The picking head of a small cotton robot hangs together on this base, two a year. From a datum midway between its two upright rollers, y to the rear, the roller bearings come in 13 mm housings at x = ±22, with screws 9.5 mm before and behind. Motor shafts end at x = ±11, y = 20.2, and their mount stands on screws at x = ±27, y = 26. Comb screws sit at x = ±18, y = 25.5 and 32.5; hood screws at x = ±35, y = 55 and at x = 0, y = -19, the last one driven from below. A cable clip's screw sits at x = -17, y = 78. The head slides 30 mm on a guide block below, threaded M3 at x = ±7.5, y = 65 and 75. A fixed 6.35 mm post at x = 16 moves between y = 44 and 74 as seen from the head, and must stop it 1 mm beyond each end, at 150 N. The post ends 2.5 mm above the guide block, with a 0.3 mm chamfer. A 6.35 mm rack stands up through it at x = 27, from y = 37 rearward. The head weighs 0.5 kg. Lint must stay below.

A flat plate locates bearings, motors and comb from one cut, and it keeps lint away from the rollers' drive above. I choose 3.04 mm 5052-H32 aluminium, laser-cut, 77 mm wide and 106.5 mm long, with M3 threads for the housings, the motor mount, the comb, the cable clip and the hood's two rear screws.

The housings get 13.2 mm holes and the motor shafts 4.2 mm, small enough to leave little way for lint. The slot and the notch described below stay open, so there the plate doesn't keep lint down: it can rise to the rack, which must be brushed clean after each run, with the power off.

The stop is a slot 38.45 × 6.95 mm. Less the 6.35 mm post, that allows 32.1 mm: the stroke and 1 mm at each end. The post bears on the lowest 2.2 mm of the slot's end, where 150 N is about 11 MPa.

The rack passes through a 9 mm notch, open at the rear, with 1.3 mm on each side. Slot and notch leave 61 mm of width, but the 7 mm strip outside the notch is free at the rear and carries nothing to the guide block, so 54 mm count. With the whole 0.5 kg taken 70 mm ahead, bending there is 343 N mm / 83 mm³ = 4.1 MPa. The web between them is 3 mm.

The model, in CadQuery:

```python
"""Head plate."""

import math
import cadquery as cq

PLATE = 3.04
M3 = 3
M3_CLEAR = 3.4
GUIDE_H = 10
SHORT_BLOCK = (28.9, 10)
BLOCK_HOLES = 15
HEAD_CLIP = (-17, 78)
POST_D = 6.35
REACH = 30
REACH_BLOCK_Y = -62
STOP_POST = (16, -88)
REACH_SPARE = 1
MODULE = 1
GEAR_W = 5
REACH_TEETH = 24
RACK_H = 25.4
HEAD_Y = -132
REACH_SERVO = (24.5, 74, RACK_H - GUIDE_H + MODULE * (REACH_TEETH / 2 - 1))
HEAD_PLATE_W, HEAD_PLATE_Y = 77, (-23.5, 83)
HOOD_Y = (-26, 34)
WING_SCREW = (35, 55)
HOOD_BOSS = (0, -19)
ROLLER_X = 22
HOUSING_D = 13
HOUSING_HOLES = 19
GEAR_TEETH = 29
PINION_TEETH = 17
PINION_X = 11
PINION_Y = math.sqrt((MODULE * (GEAR_TEETH + PINION_TEETH) / 2) ** 2 - (ROLLER_X - PINION_X) ** 2)
MOTOR_SHAFT_WAY = 4.2
BRIDGE_LEG = (27, 26)
COMB_SCREWS = (18, (25.5, 32.5))
SIDES = (-1, 1)


def grid(width, depth, x=0, y=0):
    return [(x + i * width / 2, y + j * depth / 2) for i in SIDES for j in SIDES]


def rounded_plate(width, depth, radius, x, y):
    return (
        cq.Workplane("XY")
        .box(width, depth, PLATE, centered=(True, True, False))
        .edges("|Z")
        .fillet(radius)
        .translate((x, y, 0))
    )


BLOCK_SPOTS = grid(BLOCK_HOLES, SHORT_BLOCK[1], y=REACH_BLOCK_Y - HEAD_Y)
COMB_SPOTS = [(side * COMB_SCREWS[0], y) for side in SIDES for y in COMB_SCREWS[1]]

rollers = [(side * ROLLER_X, 0) for side in SIDES]
gear_notch = rounded_plate(
    GEAR_W + 4, 2 * (HEAD_PLATE_Y[1] - HOOD_Y[1] - 1), 2, REACH_SERVO[0] + GEAR_W / 2, HEAD_PLATE_Y[1]
)
plate = (
    rounded_plate(HEAD_PLATE_W, HEAD_PLATE_Y[1] - HEAD_PLATE_Y[0], 3, 0, sum(HEAD_PLATE_Y) / 2)
    .cut(gear_notch)
    .faces(">Z")
    .workplane(origin=(0, 0, PLATE))
    .pushPoints([(STOP_POST[0], STOP_POST[1] - HEAD_Y + REACH / 2)])
    .slot2D(REACH + 2 * REACH_SPARE + POST_D + 0.1, POST_D + 0.6, 90)
    .cutBlind(-PLATE)
    .pushPoints(rollers)
    .hole(HOUSING_D + 0.2)
    .pushPoints([(side * PINION_X, PINION_Y) for side in SIDES])
    .hole(MOTOR_SHAFT_WAY)
    .pushPoints(BLOCK_SPOTS + [HOOD_BOSS])
    .hole(M3_CLEAR)
    .pushPoints(
        grid(2 * ROLLER_X, HOUSING_HOLES)
        + COMB_SPOTS
        + [HEAD_CLIP]
        + [(side * x, y) for side in SIDES for x, y in (BRIDGE_LEG, WING_SCREW)]
    )
    .hole(M3)
)

result = plate
```
